This part closes the back of a robot joint's drive. In one of the two joints that use it, it is also the journal on which the next link swings. Positions are mm from the output face.

- Housing: 64 mm bore, end face at 106, four M3 threads on 71 mm at 45°.
- Brake: ends at 104 with a 37 mm recess 1.3 mm deep; three M3 threads on 42 mm at 30°, 150° and 270°.
- Rear shaft bearing: 32 mm outside, 104 to 108, with a wave spring 0.8 mm high behind it. The shaft there is 25 mm.
- Encoder head: 48 mm across, seated at 111, two M3 on 42 mm at 0° and 180°.
- Drive board: on three M3 pillars on 60 mm at 72°, 180° and 288°, standing at 117. It must shed heat into this part.
- Link bearing: 80 × 95 × 7, at 110 to 117, up to 1.6 kN.
- Leads up to 5 mm thick pass at 34 mm radius, within 25° of 0°. Motor plugs need a 12 mm way at 105°, 32.5 mm out.
- 200 a year.

Bearing seat, pilot and journal must share one axis, so I turn them together from 6061-T6 bar, then slot, drill and tap on the mill. Aluminium also carries the board's heat into the housing.

A 63.97 mm pilot centres the part, and a flange 112 mm across and 3 mm thick seats it. Behind the flange stands the journal, 80.03 mm across and 8 mm long, a tight fit for the link bearing. The shaft bearing's bore is 32.02 mm, so its outer ring can slide and the wave spring can preload both rotor bearings.

A 36.9 mm spigot centres the brake. The encoder head sits in a recess 49 mm across and 6 mm deep, with the brake's screw heads sunk below its floor.

The leads get a curved slot 6 mm wide, which leaves 3 mm of wall to the journal's surface. The plug hole is 12.5 mm and leaves only 1.25 mm there, the thinnest place in the part. The ring of face between recess and edge takes the pillars and the board's heat pads.

CAD program (OpenSCAD, mm):

```openscad
// End shield 32.
// Holds rear bearing, brake, encoder head and board; in a fork its rim is the trunnion.

$fn = 180;
eps = 0.01;

SLIP = 0.03;  // play of a pilot
BOND = 0.1;   // play of a spigot or bonded seat
LEAD = 0.5;   // lead-in chamfer
EDGE = 0.3;   // edge chamfer

// M3 screws
M = 3;
PITCH = 0.5;
CLEARANCE = 3.4;
COUNTERBORE = 6.2;

TIGHT = 0.01;  // unit of the bearing fits: the shaft bearing's bore is two over size, the journal three

gear_l = 53;
flange_t = 5;  // motor flange
stator_l = 28;
brake_d = 62;
brake_l = 16;
shaft_d = 25;
rear_d = 32;   // rear rotor bearing
trunnion_d = 80;
shield_d = 112;

BRAKE_PILOT_L = 1;
REAR_W = 4;
SPRING_GAP = 0.8;
SHIELD_PILOT = 2;
SHIELD_FLANGE = 3;
SHIELD_T = 11;
RECESS_D = 49;
RECESS_DEPTH = 6;
SLOT_W = 6;
SLOT_ANGLE = 50;
LEAD_HOLE = 12.5;
LEAD_ANGLE = 105;
HEAD_PCD = 42;
PILLAR_PCD = 60;
PILLAR_ANGLES = [72, 180, 288];

flange_z = gear_l + flange_t;
brake_z = flange_z + stator_l + 2;
pilot_z = brake_z + brake_l;
rear_z = pilot_z + SHIELD_PILOT;
recess_z = rear_z + SHIELD_T - RECESS_DEPTH;
rear_bore = brake_d + 2;
slot_r = (trunnion_d - SLOT_W) / 2 - 3;
lead_r = max(rear_bore / 2 + 0.5, 25);
brake_pilot = shaft_d + 12;

pilot = rear_bore - SLIP;
flange = rear_z + SHIELD_FLANGE;
end = rear_z + SHIELD_T;
seat = pilot_z + REAR_W + SPRING_GAP;
bore = rear_d + 2 * TIGHT;  // the rear bearing floats, the trunnion's is tight
trunnion = trunnion_d + 3 * TIGHT;
spigot = brake_pilot - BOND;
nose = pilot_z - BRAKE_PILOT_L;

function polar(r, angle) = [r * cos(angle), r * sin(angle)];

function spaced(count, start = 0) = [for (k = [0 : count - 1]) start + 360 * k / count];

// Places on a circle
module bolt_circle(pcd, z, angles) {
    for (a = angles)
        rotate(a) translate([pcd / 2, 0, z]) children();
}

// Goes down from the origin
module drilled(d, depth) {
    translate([0, 0, -depth]) cylinder(d = d, h = depth + eps);
}

// Blind thread, with the tap drill three pitches deeper.
module tapped(depth) {
    drilled(M, depth);
    drilled(M - PITCH, depth + 3 * PITCH);
}

module counterbored(grip, sunk) {
    drilled(CLEARANCE, grip);
    translate([0, 0, sunk]) drilled(COUNTERBORE, sunk);
}

module kidney(r, width, angle) {
    h = angle / 2;
    polygon(concat(
        [for (a = [-h + 1 : h - 1]) polar(r + width / 2, a)],
        [for (a = [0 : 5 : 180]) polar(r, h) + polar(width / 2, h + a)],
        [for (a = [-h + 1 : h - 1]) polar(r - width / 2, -a)],
        [for (a = [0 : 5 : 180]) polar(r, -h) + polar(width / 2, 180 - h + a)]
    ));
}

// The end shield's two ways: a kidney for the harness and a hole for the motor and brake leads.
module cable_slots() {
    kidney(slot_r, SLOT_W, SLOT_ANGLE);
    translate(polar(lead_r, LEAD_ANGLE)) circle(d = LEAD_HOLE);
}

module body() {
    rotate_extrude() polygon([
        [bore / 2, nose + EDGE],
        [bore / 2 + EDGE, nose],
        [spigot / 2 - EDGE, nose],
        [spigot / 2, nose + EDGE],
        [spigot / 2, pilot_z],
        [pilot / 2 - LEAD, pilot_z],
        [pilot / 2, pilot_z + LEAD],
        [pilot / 2, rear_z],
        [shield_d / 2, rear_z],
        [shield_d / 2, flange],
        [trunnion / 2, flange],
        [trunnion / 2, end - EDGE],
        [trunnion / 2 - EDGE, end],
        [RECESS_D / 2, end],
        [RECESS_D / 2, recess_z],
        [shaft_d / 2 + 1, recess_z],
        [shaft_d / 2 + 1, seat],
        [bore / 2, seat]
    ]);
}

module end_shield() {
    difference() {
        body();
        translate([0, 0, pilot_z - eps])
            linear_extrude(end - pilot_z + 2 * eps) cable_slots();
        // shield screws
        bolt_circle(trunnion_d - 9, rear_z + 8, spaced(4, 45)) counterbored(10, 3);
        // brake screws
        bolt_circle(min(brake_d - 8, 42), recess_z - 3.2, spaced(3, 30)) counterbored(4, 3.2);
        // encoder head screws
        bolt_circle(HEAD_PCD, recess_z, [0, 180]) drilled(M, 7 + eps);
        // board pillars
        bolt_circle(PILLAR_PCD, end, PILLAR_ANGLES) tapped(6.5);
    }
}

end_shield();
```
